Needed: 4,000 propellers a year for a 7-inch-class quadcopter, turning clockwise seen from above. Pilots break them often, so they must be cheap, alike and quick to change.

- Duty: about 21 N of thrust at 21,000 rpm for 0.28 N m; about 11,000 rpm in a loaded hover.
- It sits on a flat aluminium face, 13 mm across with shallow radial grooves, over an M5 stud that stands 15.5 mm above the face.
- An M5 flanged nut, 11.8 mm across and 7 mm high, clamps it and must be fully engaged.
- Room: a battery's side is 92.5 mm from the axis, and the next rotor's axis is 190 mm away with an equal propeller.
- Outdoor use, with grass and dust strikes.

Twisted blades that must all weigh the same call for injection moulding, and 4,000 a year carries the mould. Polycarbonate is tough enough to bend in grass where a brittle plastic would snap.

The radius is 89.9 mm, which leaves 2.6 mm to the line of the battery's side and 10 mm to the next disc. Three blades fit the thrust into that diameter. With 94 mm of pitch at 350 turns a second, the blades would advance 33 m/s.

Centrifugal pull governs the root. A blade thins from about 3.9 mm at the hub to 1.2 mm at the tip, and a 0.8 mm fillet blends it into the hub. I estimate 15 MPa at the root and 25 MPa in the fillet at full speed, to be proved by a spin test. The edges are 0.7 mm thick so that the mould fills.

The hub is 14.4 mm across and 7 mm high, with a 5.1 mm bore. A 0.4 mm recess takes the nut's flange. Six small blind holes from below thin the hub, which would otherwise sink as it cools.

The part in build123d (millimetres):

```python
"""Propeller CW."""

import math
from build123d import *

UP = (Align.CENTER, Align.CENTER, Align.MIN)
DOWN = (Align.CENTER, Align.CENTER, Align.MAX)
BLADES, PROP_PITCH = 3, 94
HUB_D, HUB_H, HUB_BORE, HUB_RECESS, HUB_DRAFT = 14.4, 7, 5.1, (12.4, 0.4), 1
HUB_CORES = (4.8, 2, 4.5)  # radius, diameter, depth
BLADE_LAND, BLADE_EDGE, BLADE_CAMBER = 0.7, 0.3, 0.035  # edges and tips thick enough to fill
ROOT_FILLET = 0.8  # at 21,000 rpm a root bears 15 MPa, and 25 in its fillet
BLADE = [(5, 4.8, -4.8, 4.4, 2.4, 4.2), (9, 6, -5.5, 4.9, 3.5, 3.6), (14, 8, -6.8, 5.6, 4.8, 2.8), (21, 9.4, -7.7, 6.1, 5.6, 2.1), (30, 10.6, -8.2, 6.2, 5.8, 1.8),
         (40, 11.4, -7.6, 6.2, 5.7, 1.6), (50, 11.7, -5.9, 6.2, 5.2, 1.5), (60, 11.4, -4.1, 6.2, 5, 1.4), (70, 10.3, -3, 6.2, 5, 1.35), (78, 8.5, -2.6, 6.2, 5, 1.3),
         (84, 6.4, -2.7, 6.2, 5, 1.3), (87.5, 4.6, -2.7, 6.2, 5, 1.25), (89.2, 2.7, -2.6, 6.2, 5, 1.2), (89.9, 0.3, -2.2, 6.2, 5, 1.2)]


def camber_line(row, s, hand):
    """The point of a blade section at s of its chord from the leading edge."""
    r, leading, trailing, height, most, _ = row
    chord = leading - trailing
    rise = min(most, chord * PROP_PITCH / (2 * math.pi * r))
    return Vector(r, hand * (leading - s * chord), height - s * rise + 4 * BLADE_CAMBER * chord * s * (1 - s))


def blade_section(row, hand):
    stations = [0, 0.05, 0.15, 0.33, 0.55, 0.78, 1]
    half = [(BLADE_LAND + (row[-1] - BLADE_LAND) * 2.6 * math.sqrt(s) * (1 - s)) / 2 for s in stations]
    upper, lower = (Edge.make_spline([camber_line(row, s, hand) + Vector(0, 0, way * h) for s, h in zip(stations, half)], parameters=stations) for way in (1, -1))
    nose, tail = (Edge.make_bezier(upper @ s, upper @ s + upper % s * reach, lower @ s + lower % s * reach, lower @ s) for s, reach in ((0, -BLADE_EDGE), (1, BLADE_EDGE)))
    return Wire([upper, tail, lower, nose])


hand = -1

blade = Solid.make_loft([blade_section(row, hand) for row in BLADE])
taper = math.tan(math.radians(HUB_DRAFT))
with BuildPart() as prop:
    Cone(HUB_D / 2, HUB_D / 2 - HUB_H * taper, HUB_H, rotation=(0, 0, 180 / BLADES), align=UP)
    with PolarLocations(0, BLADES):
        add(blade)
    fillet(prop.faces().filter_by(GeomType.CONE).edges().filter_by(GeomType.BSPLINE), ROOT_FILLET)
    Hole(HUB_BORE / 2)
    with Locations((0, 0, HUB_H)):
        Cylinder(HUB_RECESS[0] / 2, HUB_RECESS[1], align=DOWN, mode=Mode.SUBTRACT)
    with PolarLocations(HUB_CORES[0], 2 * BLADES, 90 / BLADES):
        Cone(HUB_CORES[1] / 2, HUB_CORES[1] / 2 - HUB_CORES[2] * taper, HUB_CORES[2], align=UP, mode=Mode.SUBTRACT)

result = prop.part
```
